A combat robot's box needs a back, which stands between the arena and a lithium battery. One is made a year.

Datum: y across from the centre line, z up from the ground, in mm.

- The side walls' inner faces are at y ±92 and their outer faces at ±95. Each has two notches for 12.6 mm fingers, at z 23 and 47.
- The floor fills z 4–7 and the lid z 63–66. Both are notched for 12.6 mm fingers at y ±28, ±52 and ±76.
- Nut blocks take M4 screws at (±65, 18) and (±80, 52).
- The battery starts 8 mm ahead of the inner face, behind foam. A 500 N knock from outside must not reach it.
- The wall may be up to 3 mm thick, to end flush with the notched edges.

A knock must not push the wall 8 mm in. Take a strip 60 mm wide, spanning the 56 mm between floor and lid. In 3 mm aluminium, 500 N at its middle gives 78 MPa and a deflection of 0.2 mm. The full 3 mm of 7075 is ample, and it can be laser-cut as a flat blank.

The body is 184 × 56 mm and fits between the four neighbours. Six fingers run through to the top face, six to the bottom, and two to each side. The plates carry a blow edge to edge, so the screws only hold the joint shut.

The screw holes are 5 mm for M4, so the fingers do the locating. Only the four that take screws are cut. More holes along the upper row, at y ±20 and ±50, would miss the brief: the battery lies right behind, across y ±52 and z 12–54, and a spike or fork tip that passes a 5 mm hole meets only foam before the cells.

CAD program (CadQuery, mm):

```python
"""Rear wall. Drawn in (y, z)."""

import cadquery as cq

SIDES = (-1, 1)
PLATE = 3
BOX_HALF = 95
BOX_BOTTOM, BOX_TOP = 4, 66
FLOOR_Z, LID_Z, WALL_Y = BOX_BOTTOM + PLATE, BOX_TOP - PLATE, BOX_HALF - PLATE
FINGER = 12.6
FINGER_PITCH = 24
REAR_FINGERS = [side * (28 + FINGER_PITCH * k) for side in SIDES for k in range(3)]
CORNER_FINGERS = (23, 47)  # heights
GRID_HOLE = 5
CORNER_SCREW_Y = 80  # no holes between these two: the battery lies behind
BLOCK_UP = 11
REAR_BLOCK_Y = 65

middle = (BOX_BOTTOM + BOX_TOP) / 2
wall = (
    cq.Workplane("XY")
    .center(0, middle)
    .rect(2 * WALL_Y, LID_Z - FLOOR_Z)
    .extrude(PLATE)
)
rear_fingers = (
    cq.Workplane("XY")
    .pushPoints([(y, middle) for y in REAR_FINGERS])
    .rect(FINGER, BOX_TOP - BOX_BOTTOM)
    .extrude(PLATE)
)
corner_fingers = (
    cq.Workplane("XY")
    .pushPoints([(0, z) for z in CORNER_FINGERS])
    .rect(2 * BOX_HALF, FINGER)
    .extrude(PLATE)
)
holes = (
    cq.Workplane("XY")
    .pushPoints(
        [(side * REAR_BLOCK_Y, FLOOR_Z + BLOCK_UP) for side in SIDES]
        + [(side * CORNER_SCREW_Y, LID_Z - BLOCK_UP) for side in SIDES]
    )
    .circle(GRID_HOLE / 2)
    .extrude(PLATE)
)

result = wall.union(rear_fingers).union(corner_fingers).cut(holes)
```
